Our robot's castors throw up dust, and circuit boards stand close by. Design a guard that encloses a castor from above and all round, open only toward the floor.

Heights count down from the castor's top plate. The plate is 60 x 60 mm with rounded corners, 81 mm across them, and has four M5 screws on a 48 x 48 mm square. The guard goes between this plate and the flat piece that it is screwed to, with 1 mm allowed for it. Wheel and fork swing round fully within a radius of 49 mm. From 51 to 57 mm down, everything passes through a round opening of 110 mm in the robot's floor, which can shift by 1.4 mm. The underside is at 57 mm, and nothing may hang lower. The castor brings up to 270 N. We use 3,000 a year.

A round bowl encloses the swinging wheel with the least room, and a bowl of thin sheet can be spun over a simple former. It is 5052 aluminium, 1 mm thick, the height allowed above the plate. The castor's load only squeezes this floor between two flat faces.

The cup is 104 mm outside and 102 mm inside. That leaves 2 mm round the swinging wheel and 3 mm to the opening in the robot's floor, enough for the 1.4 mm of shift. Its wall reaches 57 mm down, level with the robot's underside.

The corner has an outer radius of 8 mm. It spins without tearing, and leaves a flat of 88 mm on which the plate's corners, 81 mm across, lie fully. Four holes of 5.5 mm take the castor's own screws, so the cup needs no others. A 10 mm hole is in the middle.

The part in CadQuery (millimetres):

```python
"""Castor cup."""

import cadquery as cq

SKIRT_Z = 12
CLEAR = {3: 3.4, 4: 4.5, 5: 5.5, 6: 6.6}  # clearance holes
CASTOR_H = 69
CASTOR_PITCH = 48
CUP_D = 104
CUP_T = 1
CUP_R = 8
CUP_HOLE_D = 10

CUP_H = CASTOR_H - SKIRT_Z

# z = 0 lies on the castor's plate, and the wall rises round the wheel
cup = (
    cq.Workplane("XY", origin=(0, 0, -CUP_T))
    .circle(CUP_D / 2)
    .extrude(CUP_H + CUP_T)
    .faces("<Z")
    .edges()
    .fillet(CUP_R)
    .faces(">Z")
    .shell(-CUP_T)
    .faces("<Z")
    .workplane(origin=(0, 0, 0))
    .hole(CUP_HOLE_D)
    .faces("<Z")
    .workplane(origin=(0, 0, 0))
    .rarray(CASTOR_PITCH, CASTOR_PITCH, 2, 2)
    .hole(CLEAR[5])
)

result = cup
```
